Three of these sit under the strum pad of a toddler's guitar. Each lifts its corner of the pad and reports a slap. Heights are from the top of the circuit board, in mm.

- The board is 1.6 thick, with two 1.4 holes 10.4 apart. Between them lies a comb of bare tracks to be bridged.
- The pad's stem, 5 across, rests at 4.7 and comes down by 2.
- The contact closes about halfway, through a bought carbon pill, 3 across and 0.5 thick.
- It gives way at 0.6 to 1.3 N and returns unaided, with a slight push left at rest.
- It must stay on the board when the board is turned over, and go on without glue.
- Below the board 6 mm are free.
- Dry rooms; 300,000 a year.

One piece has to be spring, return and contact carrier, so I mould it in silicone of 40 Shore A, directly onto the pill. A steel snap dome would give far less than 2 mm of travel.

A base ring 12 mm across carries a sloping web 0.55 mm thick, which folds under load; I expect 0.9 N, to be tested on samples. The plunger in the middle is 5 mm high, so the pad's stem at 4.7 mm preloads it by 0.3. The pill hangs 1.3 mm above the tracks and closes after 1 mm of the pad's travel. The plunger's rubber takes up the last millimetre. The pill stands 0.2 mm out of the rubber, so that it touches first.

Two legs fill the board's holes. Each has a 2 mm barb and a thin tail, which drops through and is pulled until the barb snaps out below. They end 4.4 mm under the board. A groove 0.3 mm deep under the ring lets the air out.

The part in FreeCAD (millimetres):

```python
"""Pad dome."""

import FreeCAD as App
import Part
from FreeCAD import Vector

BOARD = 1.6
PAD_DOME_D = 12
DOME_H = 5
DOME_RIM = 1.6
DOME_GAP = 1.3
LEG_D, LEG_BARB, LEG_TAIL, LEG_L = 1.4, 2, 1, 6
PILL_D, PILL_T, PILL_PROUD = 3, 0.5, 0.2


def dome_vent(diameter):
    return Part.makeBox(1, 4, 0.3, Vector(-0.5, diameter / 2 - 2, 0))


def dome_legs(diameter):
    return [Vector(side * (diameter - DOME_RIM) / 2, 0, 0) for side in (-1, 1)]


def dome(diameter):
    """Base ring, folding web, and a plunger moulded onto the carbon pill. Each leg's thin tail drops through the board and is pulled until its barb is out."""
    rim, foot = diameter / 2 - DOME_RIM, DOME_GAP + PILL_PROUD
    body = revolved((0, foot), (2, foot), (2, 2.7), (rim, 0.7), (rim, 0), (diameter / 2, 0), (diameter / 2, 1), (rim + 0.5, 1), (2.5, 3), (2.4, DOME_H), (0, DOME_H))
    leg = revolved((0, 0), (0, -LEG_L), (LEG_TAIL / 2, -LEG_L), (LEG_TAIL / 2, -BOARD - 1.5), (LEG_BARB / 2, -BOARD - 0.3), (LEG_BARB / 2, -BOARD), (LEG_D / 2, -BOARD), (LEG_D / 2, 0))
    body = body.multiFuse([leg.translated(point) for point in dome_legs(diameter)])
    return body.cut(dome_vent(diameter)).cut(make_carbon_pill()).removeSplitter()


def revolved(*points):
    outline = Part.makePolygon([Vector(r, 0, z) for r, z in points + points[:1]])
    return Part.Face(outline).revolve(Vector(0, 0, 0), Vector(0, 0, 1), 360)


def make_carbon_pill():
    return Part.makeCylinder(PILL_D / 2, PILL_T, Vector(0, 0, DOME_GAP))


result = dome(PAD_DOME_D)
Part.show(result)
```
